Behind the three-bladed, 79 mm propeller of a pool robot the water leaves twisting, and part of the thrust is lost. The part that takes the twist out sits in the propeller's duct and also holds the finger guard behind it by one central 4.2 mm screw. Measured downstream from a shoulder in the duct, the bore is 84.6 mm at 0 and widens by 0.6 degrees a side; ahead of the shoulder it is 82 mm. The propeller's nose ends at −3, and the guard's face is at 13. The duct has two windows, 10.8 mm wide, from 8.5 to 13.2 mm, centred 108 degrees to either side of one reference radius. About 22 m³ of water an hour passes. It must come out for service; 20,000 a year.

Straight vanes along the flow draw cleanly from a two-plate mould, but these take out only part of the twist: they are 13 mm long and stand 51 mm apart at the sleeve, half as much half way in, and some of the water between them leaves still turning. I use five behind three blades, so the blades never all pass a vane at once. Five more, midway between these, would take out more of the twist; the two behind the barbs must then end 2 mm short of the sleeve, which springs inward there. The five drawn are 1.4 mm thick downstream, slightly more upstream for draft, and join a 9.4 mm hub to a thin sleeve. The hub's bore takes the guard's thread-forming screw.

The sleeve is 84.4 mm across and 13 long, so it rests on the duct's shoulder and ends where the guard begins. Its wall of about 1.5 mm stays close to the 82 mm bore ahead and hardly steps into the flow.

Two barbs, just under 0.8 mm high, snap into the duct's windows. With a vane on the reference radius, both windows fall midway between vanes, where the sleeve is free to spring inward. ABS is tough enough for that, and pressing the barbs in releases the guide.

CAD program (CadQuery, mm):

```python
"""Flow guide."""

import math
import cadquery as cq

FINE_DRAFT = 0.6
PILOT = 3.3
BOSS = 8.4
GUIDE_L = 13
GUIDE_D = 84.6
VANES = 5
GUIDE_BARB_X = (-18, -8)


def slope(degrees):
    return math.tan(math.radians(degrees))


def turned(profile):
    """A profile (radius, height) turned about the Z axis."""
    return cq.Workplane("XZ").polyline(profile).close().revolve(360, (0, 0, 0), (0, 1, 0))


def post(d, z0, z1, draft=0):
    """A round post or hole, d across at z0, widening by the draft toward z1."""
    return turned([(0, z0), (d / 2, z0), (d / 2 + slope(draft) * abs(z1 - z0), z1), (0, z1)])


def make_flow_guide():
    """From its seat in the duct: a sleeve whose vanes straighten the jet. Between two vanes it springs, and there its barbs catch in the duct."""
    g = GUIDE_D / 2 - 0.1
    widen = slope(FINE_DRAFT) * GUIDE_L
    guide = turned([(g - 1.6, 0), (g, 0), (g + widen, GUIDE_L), (g - 1.4, GUIDE_L)])

    x0, x1 = GUIDE_BARB_X
    barbs = turned(
        [(g - 1, GUIDE_L - 4), (g, GUIDE_L - 4), (g + 0.9, GUIDE_L - 0.6), (g + 0.9, GUIDE_L), (g - 1, GUIDE_L)]
    ).intersect(cq.Workplane("XY").box(x1 - x0, 120, 20).translate(((x0 + x1) / 2, 0, 10)))
    guide = guide.union(barbs)

    guide = guide.union(post(BOSS + 1, GUIDE_L, 0, FINE_DRAFT))

    length, width = g - 0.8 - 3, 1.4
    vane = (
        cq.Workplane("XY", origin=(3 + length / 2, 0, 0))
        .rect(length + 2 * widen, width + 2 * widen)
        .workplane(offset=GUIDE_L)
        .rect(length, width)
        .loft(ruled=True)
    )
    for i in range(VANES):
        guide = guide.union(vane.rotate((0, 0, 0), (0, 0, 1), 1e-3 + i * 360 / VANES))

    return guide.cut(post(PILOT - 0.1, 0, GUIDE_L, FINE_DRAFT))


result = make_flow_guide()
```
